Each arm of a folding drone swings by hand through 45 degrees about an upright pin between two hub plates. Design that pin.

- The plates are 2 mm thick and must stay 30 mm apart at the pivot. Each has a 4.5 mm hole on the axis, for an M4 x 8 screw.
- The arm's root block has a reamed 8.00 mm bore. With a slip washer above and below, the stack is 29.85 mm high, and must stay free to turn when the screws are tight.
- The arm's lift goes through the washers into the plates. In flight the pin sees only about 9 N sideways, from motor torque: 0.68 N m over 80 mm. A hand that pushes the open arm's tip against its stop loads it more: with 20 N, 680 mm from the pin, and the stop at 80 mm, 20 x (680 - 80) / 80 = 150 N.
- It is wetted by fertiliser and crop chemicals, and is not greased.
- 480 a year.

Even the hand's 150 N, taken at mid-length, bends the pin to only 23 MPa, so strength does not size this pin; fit and corrosion do. Stainless steel 303, chosen because it cuts cleanly, falls short on corrosion: its sulphides let the chlorides in fertiliser pit it, and a pitted pin binds in the bore. The material must be changed to stainless steel 316, passivated, before the pin is made. A coating would wear off in the bore.

The length is 30 mm, exactly the plates' spacing. The screws then clamp the plates on the post and not on the arm, and the 29.85 mm stack keeps 0.15 mm of play. A post shorter by more than that would let the screws jam the fold.

The diameter is 7.92 mm, so that the 8.00 mm bore turns freely by hand without grease. Both ends are tapped M4, 7 mm deep, for the 6 mm of screw that passes each plate. That leaves 13 mm of solid metal between the holes. A 0.4 mm chamfer at each end guides the arm on.

CAD program (build123d, mm):

```python
"""Pivot post."""

import functools
from build123d import *

UP = (Align.CENTER, Align.CENTER, Align.MIN)
DOWN = (Align.CENTER, Align.CENTER, Align.MAX)
G18 = 9.73  # pipe thread G1/8, ISO 228
TAP_DRILL = {3: 2.5, 4: 3.3, 5: 4.2, 6: 5, 10: 9, G18: 8.8}
TAP_DEPTH = 7
TAP_RUN_OUT = 1.5
HUB_GAP = 30
POST_D = 8
POST_PLAY = 0.08
POST_CHAMFER = 0.4


@functools.cache
def tapped(d, depth=TAP_DEPTH):
    """A blind tapped hole that runs down from the origin, with the tap drill's run-out."""
    with BuildPart() as hole:
        Cylinder(d / 2, depth, align=DOWN)
        Cylinder(TAP_DRILL[d] / 2, depth + TAP_RUN_OUT, align=DOWN)
    return hole.part


with BuildPart() as post:
    Cylinder((POST_D - POST_PLAY) / 2, HUB_GAP, align=UP)
    chamfer(post.edges().filter_by(GeomType.CIRCLE), POST_CHAMFER)
    with Locations(Pos(0, 0, HUB_GAP), Rot(180, 0, 0)):
        add(tapped(4), mode=Mode.SUBTRACT)

result = post.part
```
